- Water outlet under the tank of a robot vacuum that also wipes. It holds a felt wick, through which the water seeps onto the mop.
- The tank's floor is 2 mm thick, with a 7.0 mm hole. Round the hole, on the underside, is a recess 1.5 deep, 14.2 wide at its mouth and 14.1 at its roof.
- Nothing may stand below the tank's underside, as the tank slides in over the chassis.
- Wick: 3 mm across, 5 long, renewable.
- Water stands at most 50 mm above it. No water may pass beside the wick or round the fitting.
- Pushed in by hand from below, without adhesive. Tap water, room temperature.
- Two per robot, 100,000 a year.

Two seals are needed, round the wick and in the tank's hole, and one soft piece can make both. Silicone stays elastic in water for years and presses well in a tool with many cavities.

The stem is 7.6 mm across for the 7.0 mm hole, so it is squeezed by 0.6. Water 50 mm high pushes with only 500 Pa × 38 mm² = 0.02 N, so friction holds the fitting and it needs no barb. The straight part is 2.5 mm long, enough for the 2 mm floor. Above it the stem tapers to 6 mm, which finds the hole.

A flange 14 mm wide and 1.5 thick fills the recess flush with the underside. It stops the stem at the right depth and gives the fingers something to push on. Its lower edge is rounded by 0.5, so that it doesn't catch as the tank slides.

The bore is 2.7 mm and grips the felt over its whole 5 mm. Within the tank's floor it grips much harder, as the squeeze on the stem narrows the bore too. Silicone keeps its volume, and the stem's ring of π/4 × (7.6² − 2.7²) = 39.6 mm² is more than the whole hole's 38.5 mm², so it has to give way lengthwise and inward. Even where it can lengthen freely, an empty bore would shrink by about 0.6, to 2.1 mm. The felt can thus lose half its section there, (2.1 / 3)² = 0.49, or more, and pass far less water. Before the tool is made, the seepage must be measured with fitting and wick in the tank's hole; if it is too little, the bore must be widened.

The model, in FreeCAD:

```python
"""Drip fitting."""

import FreeCAD as App
import Part
from FreeCAD import Vector

DRIP_D = 14
DRIP_STEM_D = 7
DRIP_T = 1.5
WICK_D = 3
SEAL_SQUEEZE = 0.6


def turned(profile):
    """Points (r, z) revolved about z."""
    points = [Vector(r, 0, z) for r, z in profile]
    face = Part.Face(Part.makePolygon(points + points[:1]))
    return face.revolve(Vector(0, 0, 0), Vector(0, 0, 1), 360)


fitting = turned([
    (WICK_D / 2 - 0.15, 0),
    (DRIP_D / 2, 0),
    (DRIP_D / 2, DRIP_T),
    ((DRIP_STEM_D + SEAL_SQUEEZE) / 2, DRIP_T),
    ((DRIP_STEM_D + SEAL_SQUEEZE) / 2, 4),
    (DRIP_STEM_D / 2 - 0.5, 5),
    (WICK_D / 2 - 0.15, 5),
])

# Round the flange's lower rim
rim = [
    e for e in fitting.Edges
    if isinstance(e.Curve, Part.Circle)
    and abs(e.Curve.Radius - DRIP_D / 2) < 1e-4
    and abs(e.Curve.Center.z) < 1e-4
]
result = fitting.makeFillet(0.5, rim)
Part.show(result)
```
